- The handle by which a technician unlatches and withdraws an optical module: 30 N, one hand.
- Datum: x from the cage shoulder, negative outward; z from the heat-sink face.
- It drives a U of 0.4 mm steel strip: bridge 18 wide, x -18.8 to -15.2, inner face z -1.1; sides up to z 5, with a 1.6 hole in each at x -16.8, z 2.6.
- It slides 1.8 mm along a port mouth 14.3 wide, z -1.0 to 8.2, whose front is at x -18.9. At rest it stops on the housing's nose at x -14.8.
- A plug sleeve 12.4 wide, z -0.25 to 7.45, goes through it; plug and boot reach x -55, and fingers grip beyond.
- Limits: x -83 at rest, 21 wide, 12.5 high.
- 200,000 a year, 0 to 70 C.

A handle this long hangs in front of cables, so it should bend and not break. I mould it in polyurethane, Shore 60 D, directly over the strip. Plastic flows through the two 1.6 mm holes and is held on both faces of the strip, so each key has two sections in shear; if these keys alone took 30 N, their shear would be 30/8.04 = 3.7 MPa. A sole 0.6 thick covers the bridge from below.

The collar closes round the port mouth with at least 0.1 mm of play, and its rear face is the rest stop. From it two rails taper down to 1.3 mm thick and run under the plug, either side of a window at least 14.6 wide. At their narrowest they are 1.7 wide, so 30 N gives about 7 MPa. The window ends at x -62, and an 11 mm grip follows, past the boot. Overall it is 19 wide and 11.0 high. A slide forms the collar's mouth; the outer sides and the window have 0.6 degree of draft.

The part in CadQuery (millimetres):

```python
"""Pull tab. Collar, two tapering rails and a flat grip, moulded over the slider."""

from math import radians, tan
import cadquery as cq

EDGE_R = 0.3
NOSE_X = -14.8
STRIP = 0.4
BEND_R = 0.4
ARM_Y, BRIDGE_Z = 9, -1.5
ROOT_X, BRIDGE_END, ROOT_TOP, ROOT_RELIEF, KEY_D, KEY_X, KEY_Z = -18.8, -15.2, 5, 0.2, 1.6, -16.8, 2.6  # the end inside the tab
TAB_W, GRIP_W, TAB_END, TAB_Z, TAB_T, TAB_R, TAB_DRAFT = 19, 17.8, -73, -1.7, 1.3, 2.5, 0.6
COLLAR_X, COLLAR_TOP, MOUTH_Z, MOUTH_TOP, TAPER_X = -20, 8.9, BRIDGE_Z + STRIP, 8.3, -24
SOLE_Z, SOLE_W, SOLE_SLOPE = BRIDGE_Z - 0.6, 18.4, 30  # covers the slider's bridge
WINDOW_X, WINDOW_W, MOUTH_W, WINDOW_R, RAIL_X, RAIL_R = -62, 14.6, 15.4, 1.2, -39.5, 30


def outline(points, radius):
    """A closed outline on the tab's underside, its corners at the grip end rounded."""
    wire = cq.Wire.makePolygon([cq.Vector(x, y, TAB_Z) for x, y in points], close=True)
    return wire.fillet2D(radius, cq.Workplane(obj=wire).vertices("<X").vals())


def make_slider():
    """The slider's end inside the tab: a U round the nose, with a keyhole in each leg."""
    length = BRIDGE_END - ROOT_X
    inside = (
        cq.Workplane("XY", origin=(ROOT_X, 0, BRIDGE_Z + STRIP))
        .box(length, 2 * (ARM_Y - STRIP), ROOT_TOP - BRIDGE_Z - STRIP, centered=(False, True, False))
        .edges("|X and <Z")
        .fillet(BEND_R)
    )
    key = cq.Workplane("XZ", origin=(KEY_X, 0, KEY_Z)).circle(KEY_D / 2).extrude(TAB_W, both=True)
    arms = (
        cq.Workplane("XY", origin=((BRIDGE_END + NOSE_X) / 2, 0, ROOT_RELIEF))
        .pushPoints([(0, ARM_Y - STRIP / 2), (0, STRIP / 2 - ARM_Y)])
        .box(NOSE_X - BRIDGE_END, STRIP, ROOT_TOP - ROOT_RELIEF, centered=(True, True, False))
    )
    return (
        cq.Workplane("XY", origin=(ROOT_X, 0, BRIDGE_Z))
        .box(length, 2 * ARM_Y, ROOT_TOP - BRIDGE_Z, centered=(False, True, False))
        .edges("|X and <Z")
        .fillet(BEND_R + STRIP)
        .cut(inside)
        .cut(key)
        .union(arms)
    )


height = COLLAR_TOP - TAB_Z
collar_l = NOSE_X - COLLAR_X

plan = outline(
    [
        (TAB_END, -GRIP_W / 2),
        (TAPER_X, -TAB_W / 2),
        (NOSE_X + 1, -TAB_W / 2),
        (NOSE_X + 1, TAB_W / 2),
        (TAPER_X, TAB_W / 2),
        (TAB_END, GRIP_W / 2),
    ],
    TAB_R,
)
side = (
    cq.Workplane("XZ")
    .polyline([
        (TAB_END, TAB_Z),
        (NOSE_X, TAB_Z),
        (NOSE_X, COLLAR_TOP),
        (COLLAR_X, COLLAR_TOP),
        (RAIL_X, TAB_Z + TAB_T),
        (TAB_END, TAB_Z + TAB_T),
    ])
    .close()
    .extrude(TAB_W, both=True)
    .edges(cq.selectors.NearestToPointSelector((RAIL_X, 0, TAB_Z + TAB_T)))
    .fillet(RAIL_R)
)
tab = (
    cq.Workplane("XY", origin=(0, 0, TAB_Z))
    .newObject([plan])
    .toPending()
    .extrude(height, taper=TAB_DRAFT)
    .intersect(side)
)
tab = (
    tab.faces()
    .filter(lambda f: f.normalAt().z > 0.5)
    .edges()
    .filter(lambda e: abs(e.Center().y) > WINDOW_W / 2 or e.Center().x < WINDOW_X)
    .fillet(EDGE_R)
)

window = outline(
    [
        (WINDOW_X, -WINDOW_W / 2),
        (COLLAR_X, -MOUTH_W / 2),
        (COLLAR_X, MOUTH_W / 2),
        (WINDOW_X, WINDOW_W / 2),
    ],
    WINDOW_R,
)
window_top = window.offset2D(height * tan(radians(TAB_DRAFT)), "intersection")[0].translate(cq.Vector(0, 0, height))
tab = tab.cut(cq.Workplane(obj=cq.Solid.makeLoft([window, window_top], True)))

sole_in = 2 * (TAB_Z - SOLE_Z) * tan(radians(SOLE_SLOPE))
sole = (
    cq.Workplane("XY", origin=((COLLAR_X + NOSE_X) / 2, 0, SOLE_Z))
    .rect(collar_l - sole_in, SOLE_W - sole_in)
    .workplane(offset=TAB_Z - SOLE_Z)
    .rect(collar_l, SOLE_W)
    .loft(ruled=True)
)

# The mouth slides over the receptacle
mouth_out = 2 * collar_l * tan(radians(TAB_DRAFT))
mouth = (
    cq.Workplane("YZ", origin=(COLLAR_X, 0, (MOUTH_Z + MOUTH_TOP) / 2))
    .rect(WINDOW_W, MOUTH_TOP - MOUTH_Z)
    .workplane(offset=collar_l)
    .rect(WINDOW_W + mouth_out, MOUTH_TOP - MOUTH_Z + mouth_out)
    .loft(ruled=True)
)

result = tab.union(sole).cut(mouth).cut(make_slider())
```
